- Two of these, one under and one over, keep a hose flat while it rolls in a loop inside a closed box.
- Datum: centre of the box; x forward, y to the left.
- Hose: corrugated, 44 mm across, with a bend radius of 135 mm at its middle. The centre of the bend travels along y 0 from x −145 to x −5 and back, at every large wrist move.
- Box walls: inner faces at x −308 and y ±176.
- A hose retractor fills the space from x 0 forward.
- Posts may stand on the floor wherever the hose never passes.
- Load: the hose's weight and its push during fast swings. Some motor cables lie on the upper guide.
- Dry, no grease allowed.
- 400 a year.

A hose that rubs all day without grease asks for a slippery sheet, so I use acetal, 4 mm thick and laser-cut. Nothing needs bending or threading.

The outline is 290 x 340 mm with 12 mm corners. It runs from x −300 to −10, which leaves 8 mm to the rear wall and 10 mm to the retractor; each side wall is 6 mm away.

Four 6.6 mm holes take M6 posts. Two lie in the rear corners, at x −280, y ±150, where the posts stay well outside the hose. The other two, at x −30, y ±98, stand inside the loop. With the bend fully forward, a post there of 10 mm across its flats still has 6 mm to the hose.

The sheet is the same on both faces, so one cut piece serves above and below.

The hose slides over the front edge at every stroke, and can come out of the retractor 1 mm lower than the top of the lower sheet, so its ribs would catch on a square edge and wear. The front edge therefore has a chamfer of 1.5 mm on both faces, routed after the sheet is cut. It begins 0.5 mm below the hose at its lowest, and leaves 1 mm of the edge upright.

CAD program (build123d, mm):

```python
"""Loop guide."""

import math
from build123d import *

CLEAR = {3: 3.4, 4: 4.5, 5: 5.5, 6: 6.6, 8: 9, 10: 11, 12: 13.5, 16: 17.5, 20: 22, 24: 25}


def corners_of(x, y):
    return [(x, y), (-x, y), (-x, -y), (x, -y)]


def rounded(points):
    """Arcs (start, middle, end, radius) at the corners (x, y) or (x, y, radius) of a polygon, anticlockwise. A sharp corner has radius 0, a hollow one a negative radius."""
    arcs = []
    for before, corner, after in zip(points[-1:] + points, points, points[1:] + points[:1]):
        at, r = Vector(corner[:2]), corner[2] if len(corner) > 2 else 0
        back, on = (Vector(before[:2]) - at).normalized(), (Vector(after[:2]) - at).normalized()
        half = math.radians(back.get_angle(on)) / 2
        spots = [at + back * r / math.tan(half), at + (back + on).normalized() * (r / math.sin(half) - r), at + on * r / math.tan(half)] if r else [at] * 3
        arcs.append((*[(p.X, p.Y) for p in spots], r if on.cross(back).Z > 0 else -r))
    return arcs


def edges_of(arcs):
    """Such arcs and the straights between them, in their order."""
    edges = []
    for (start, middle, end, r), following in zip(arcs, arcs[1:] + arcs[:1]):
        if r:
            edges.append(Edge.make_three_point_arc(start, middle, end))
        if math.dist(end, following[0]) > 1e-4:
            edges.append(Edge.make_line(end, following[0]))
    return edges


def sketch(arcs, plane=Plane.XY):
    return plane.location * Face(Wire(edges_of(arcs)))


def oblong(length, width, radius=0, x=0, y=0):
    return [(x + u, y + v, radius) for u, v in corners_of(length / 2, width / 2)]


def drilling(*groups):
    return [cutter for holes in groups for cutter in holes.cutters()]


LOOP_GUIDE_OUTLINE = oblong(290, 340, 12, -155)
LOOP_GUIDE_T = 4
FRONT_CHAMFER = 1.5  # on both faces; the hose can come out of the retractor 1 lower than the top of the lower sheet
LOOP_GUIDE_ROUNDS = [(x, side * y, CLEAR[6]) for x, y in ((-280, 150), (-30, 98)) for side in (-1, 1)]
outline = LOOP_GUIDE_OUTLINE
thickness = LOOP_GUIDE_T
windows = ()
rounds = LOOP_GUIDE_ROUNDS
holes = ()
edge = 0

with BuildPart() as piece:
    with BuildSketch():
        add(sketch(rounded(outline)))
        for window in windows:
            add(sketch(rounded(window)), mode=Mode.SUBTRACT)
        for x, y, d in rounds:
            with Locations((x, y)):
                Circle(d / 2, mode=Mode.SUBTRACT)
    extrude(amount=thickness, dir=(0, 0, 1))
    if edge:
        chamfer(piece.faces().filter_by(Axis.Z).edges(), edge)
    if holes:
        add(drilling(*holes), mode=Mode.SUBTRACT)
    # The front edge alone is chamfered, so that the posts keep their full seats round the holes
    front = max(x for x, _, _ in outline) - FRONT_CHAMFER
    for z, way in ((0, -1), (thickness, 1)):
        split(bisect_by=Plane((front, 0, z), z_dir=(1, 0, way)), keep=Keep.BOTTOM)

result = piece.part
```
